- Job: fixed jaw of a swivelling bench vise; guides the moving jaw and offers a bare flat, 60 x 60 mm or more, for 5 kN blows.
- Datum: swivel axis x = y = 0, bench z = 0; jaws open towards -x.
- Base: flat top z = 25, bore 136 mm. Clamp ring beneath: top z = 17.
- Lock screws: M10 at y = ±56.5, 14 mm heads seated at z = 36.
- Slide: 54 x 58 mm, underside z = 40, rear end x = 189 closed, 39 open. Below z = 69 it keeps this width forward to x = -86.
- Nut: 17.8 mm peg, 8 long, at x = -35; M10 bolt at x = 0, seated from below at z = 19.
- Jaw plate: 150 x 22 x 9 mm, face x = -73.5, top z = 168, M6 screws at y = ±38, z = 157.
- Loads: grip 10 kN; peg 12 kN; slide 8 kN down in front, 8 kN up behind.
- 4,000 yearly, low cost.

One grey iron casting closes the force loop between jaw and nut. It is cast on its side round a tunnel core; the foot is turned, the top milled and the tunnel broached to 54.3 x 58.3 mm, 0.3 mm over the slide.

The slide bears down at the tunnel's front, and a longer guide lowers that load. The floor therefore reaches forward to x = -85 as a lip, and the 9 mm side walls sweep down to its tip as cheeks, low enough to pass beside the narrow part of the slide.

The floor is 21 mm thick, with an 18 mm hole for the peg and an 11 mm one for the bolt, so the peg bears before the bolt does. The spigot below is 135.7 mm across and 6 mm deep.

The jaw's neck flares upwards to a bar that leaves about 12 mm of iron behind the plate. Behind it the anvil offers 73 x 80 mm, with 24.7 mm of iron over the tunnel.

The model, in FreeCAD:

```python
"""Body."""

from math import radians, sin, sqrt, tan
import FreeCAD as App
import Part
from FreeCAD import Vector

DRAFT, STOCK, BLEND = 1.2, 2.5, 3  # on all castings: degrees, what is left for machining, inside radii
SLOPE = tan(radians(DRAFT))
BASE_H = 25
BORE_D = 136
FOOT_D, TRUNK_W = 158, 73
ANVIL_X, ANVIL_L, ANVIL_W = 5, 73, 80
ANVIL_Z, ANVIL_T, FOOT_H, FOOT_RISE = 123, 14, 11, 3
SPIGOT_D, SPIGOT_H = BORE_D - 0.3, 6
SEAT_Z, SEAT_D = BASE_H + FOOT_H, 16  # spot faces under the lock screws
TRUNK_X, TRUNK_BACK, TRUNK_TOP = -62, 70, 117
HEEL_X, HEEL_Z = 48, 60  # where the trunk starts to lean out under the anvil
LIP_X, LIP_Z = -85, 27  # carries the slide ahead of the tunnel
CHEEK_Z, CHEEK_R = 54, 25  # the tunnel's walls sweep forward to the lip's tip, and bear its load
SLIDE_W = 54
FLOOR_Z, SLIDE_H, SLIDE_PLAY = 40, 58, 0.3
SLIDE_TOP, AXIS_Z = FLOOR_Z + SLIDE_H, FLOOR_Z + SLIDE_H / 2
JAW_X = -73.5
JAW_W = 150
PLATE_T = 9
FIXED_BAR = 21
THROAT = 70
PLATE_H = 22
BAR_FRONT = 1.5
BAR_H = 31
JAW_TOP = SLIDE_TOP + THROAT
PLATE_Z = JAW_TOP - PLATE_H / 2
PLATE_SCREW_Y = 38
PLATE_TAP = 6
PLATE_DRILL_DEPTH = 15
FIXED_NECK = [(110, 21, 77, 28.5, 28.5, 1.5), (121, 17, 70, 32.5, 32, 2), (132, 11.5, 62, 42, 39.5, 3.5),
              (144, 5.5, 51, 53, 49, 4.5), (154, 4.5, 39, 60, 56.5, 4), (161, 4.5, 28.5, 64, 63, 3),
              (166.5, 4.5, 19.5, 68, 68, 2.5)]
NUT_X = -52
NUT_L = 34
PEG_AT = NUT_L / 2
PEG_HOLE = 18
NUT_BOLT_HOLE = 11
LOCK_Y = 56.5
LOCK_HOLE = 10.5


def unified(shape):
    """Merge faces and edges that lie on the same geometry."""
    tool = Part.ShapeUpgrade.UnifySameDomain(shape, True, True, True)
    tool.build()
    return tool.shape()


def both_sides(half):
    """Join a half to its mirror image across the parting plane."""
    return unified(half.fuse(half.mirror(Vector(0, 0, 0), Vector(0, 1, 0))))


def rounded(outline, radii, y=0, inset=0):
    """Draw a counterclockwise outline (x, z) with rounded corners, moved inward by inset."""
    points = [Vector(x, y, z) for x, z in outline]
    corners = []
    for i, (point, radius) in enumerate(zip(points, radii)):
        back = (points[i - 1] - point).normalize()
        ahead = (points[(i + 1) % len(points)] - point).normalize()
        inward = (back + ahead).normalize()
        half = back.getAngle(ahead) / 2
        centre = point + inward * (radius / sin(half))
        reach = radius / tan(half)
        convex = ahead.cross(back).y < 0
        scale = (radius - inset if convex else radius + inset) / radius
        corners.append([centre + (p - centre) * scale
                        for p in (point + back * reach, centre - inward * radius, point + ahead * reach)])
    edges = []
    for i, (start, middle, end) in enumerate(corners):
        edges.append(Part.Arc(start, middle, end).toShape())
        edges.append(Part.LineSegment(end, corners[(i + 1) % len(corners)][0]).toShape())
    return Part.Wire(edges)


def slab(outline, width, corner=4, edge=2.5):
    """A cast block: its outline (x, z) lies on the parting plane, and it is drafted to both sides. corner: one radius, or one each."""
    radii = corner if isinstance(corner, list) else [corner] * len(outline)
    parting = rounded(outline, radii)
    side = rounded(outline, radii, -width / 2, width / 2 * SLOPE)
    block = Part.makeLoft([parting, side], True)
    end = min(block.Faces, key=lambda f: f.CenterOfMass.y)
    return both_sides(block.makeFillet(edge, end.Edges))


def oblong(x0, x1, z0, z1):
    return [(x0, z0), (x1, z0), (x1, z1), (x0, z1)]


def blended(body, feature, radius):
    """Join a feature to a body, with a fillet along the edges where they meet."""
    old = Part.Compound(body.Edges + feature.Edges)
    joined = unified(body.fuse(feature))
    seams = [e for e in joined.Edges if old.distToShape(Part.Vertex(e.discretize(3)[1]))[0] > 1e-4]
    return joined.makeFillet(radius, seams)


def neck_level(z, inner, outer, w_in, w_out, crown, radius=4):
    """A level section of a neck: crowned at the outside, with rounded corners."""
    tip, root = Vector(outer, 0, z), Vector(inner, 0, z)
    far, near = Vector(outer - crown, w_out, z), Vector(inner + w_in * SLOPE, w_in, z)

    # the crown's arc starts at the tip and runs to the far corner
    inward = Vector(-1, -1.5 * SLOPE, 0).normalize()
    chord = far - tip
    crown_r = chord.dot(chord) / (2 * chord.dot(inward))
    crown_centre = tip + inward * crown_r

    along = (far - near).normalize()
    side = Vector(along.y, -along.x, 0)

    # far corner, between the crown and the flank
    gap = far + side * radius - crown_centre
    b = gap.dot(along)
    shift = -b + sqrt(b * b - gap.dot(gap) + (crown_r - radius) ** 2)
    far_end = far + along * shift
    centre = far_end + side * radius
    out = (centre - crown_centre).normalize()
    far_start = centre + out * radius
    far_middle = centre + (out - side).normalize() * radius
    crown_middle = crown_centre + (out - inward).normalize() * crown_r

    # near corner, between the flank and the inner face
    back = (root - near).normalize()
    reach = radius / tan(back.getAngle(along) / 2)
    near_start, near_end = near + along * reach, near + back * reach
    near_middle = near_start + side * radius - (back + along).normalize() * radius

    spans = [(tip, crown_middle, far_start), (far_start, far_middle, far_end), (far_end, near_start),
             (near_start, near_middle, near_end), (near_end, root)]
    spans += [tuple(Vector(p.x, -p.y, p.z) for p in reversed(span)) for span in reversed(spans)]
    return Part.Wire([(Part.Arc if len(span) == 3 else Part.LineSegment)(*span).toShape() for span in spans])


def jaw_casting(neck, bar):
    """A jaw as cast, behind a gripping face at x = 0: a neck that flares up to the bar."""
    levels = [neck_level(*level) for level in neck]
    jaw = unified(Part.makeLoft(levels, True, False, False, 8))
    top, low = JAW_TOP + STOCK + 1, JAW_TOP - BAR_H
    beam = slab([(BAR_FRONT, low), (bar - 4, low), (bar, low + BAR_H / 2), (bar, top), (BAR_FRONT, top)], JAW_W, 3, 1)
    return blended(jaw, beam, 2)


def plate_seat():
    """What is machined off a jaw: its top, the step for the plate, and two tapped holes."""
    profile = [(0, JAW_TOP - PLATE_H), (PLATE_T, JAW_TOP - PLATE_H), (PLATE_T, JAW_TOP), (30, JAW_TOP),
               (30, JAW_TOP + 10), (0, JAW_TOP + 10)]
    outline = Part.makePolygon([Vector(x, -JAW_W, z) for x, z in profile + profile[:1]])
    step = Part.Face(outline).extrude(Vector(0, 2 * JAW_W, 0))
    holes = [Part.makeCylinder(PLATE_TAP / 2, PLATE_DRILL_DEPTH, Vector(PLATE_T, y, PLATE_Z), Vector(1, 0, 0))
             for y in (-PLATE_SCREW_Y, PLATE_SCREW_Y)]
    return step.multiFuse(holes)


FIXED_FACE = Vector(JAW_X, 0, 0)


def foot_casting():
    """A disc that thins from the parting to both sides."""
    low, high, fall = BASE_H - SPIGOT_H - STOCK - 1, SEAT_Z + FOOT_RISE, FOOT_D * SLOPE
    profile = [(0, low), (FOOT_D, low + fall), (FOOT_D, high - fall), (0, high), (0, low)]
    wedge = Part.Face(Part.makePolygon([Vector(-FOOT_D, y, z) for y, z in profile])).extrude(Vector(2 * FOOT_D, 0, 0))
    half = wedge.common(Part.makeCylinder(FOOT_D / 2, AXIS_Z))
    rims = [e for e in half.Edges if isinstance(e.Curve, Part.Ellipse)]
    rim = max(rims, key=lambda e: e.CenterOfMass.z)
    return both_sides(half.makeFillet(2, [rim]))


def body_casting():
    trunk = slab([(LIP_X, LIP_Z), (HEEL_X, LIP_Z), (HEEL_X, HEEL_Z), (TRUNK_BACK, TRUNK_TOP - 5), (TRUNK_BACK - 5, TRUNK_TOP),
                  (TRUNK_X, TRUNK_TOP), (TRUNK_X, CHEEK_Z), (LIP_X, FLOOR_Z + STOCK + 1)], TRUNK_W, [4, 4, 4, 4, 4, 4, CHEEK_R, 4])
    anvil = slab(oblong(ANVIL_X, ANVIL_X + ANVIL_L, ANVIL_Z - ANVIL_T, ANVIL_Z + STOCK + 0.5), ANVIL_W, 2.5, 1.5)
    body = trunk
    for feature in (anvil, jaw_casting(FIXED_NECK, FIXED_BAR).translated(FIXED_FACE), foot_casting()):
        body = blended(body, feature, BLEND)
    return body


anvil_top = Part.makeBox(ANVIL_L + 2, ANVIL_W + 2, 10, Vector(ANVIL_X - 1, -ANVIL_W / 2 - 1, ANVIL_Z))
tunnel = Part.makeBox(2 * FOOT_D, SLIDE_W + SLIDE_PLAY, SLIDE_H + SLIDE_PLAY,
                      Vector(-FOOT_D, -(SLIDE_W + SLIDE_PLAY) / 2, FLOOR_Z))
underside = Part.makeCylinder(FOOT_D, BASE_H).cut(
    Part.makeCylinder(SPIGOT_D / 2, SPIGOT_H, Vector(0, 0, BASE_H - SPIGOT_H)))

body = body_casting()
for tool in (plate_seat().translated(FIXED_FACE), anvil_top, tunnel, underside):
    body = body.cut(tool)
for y in (LOCK_Y, -LOCK_Y):
    body = body.cut(Part.makeCylinder(LOCK_HOLE / 2, SEAT_Z + FOOT_RISE, Vector(0, y, 0)))
    body = body.cut(Part.makeCylinder(SEAT_D / 2, FOOT_RISE, Vector(0, y, SEAT_Z)))
body = body.cut(Part.makeCylinder(NUT_BOLT_HOLE / 2, AXIS_Z))
body = body.cut(Part.makeCylinder(PEG_HOLE / 2, AXIS_Z, Vector(NUT_X + PEG_AT, 0, 0)))

result = unified(body)
Part.show(result)
```
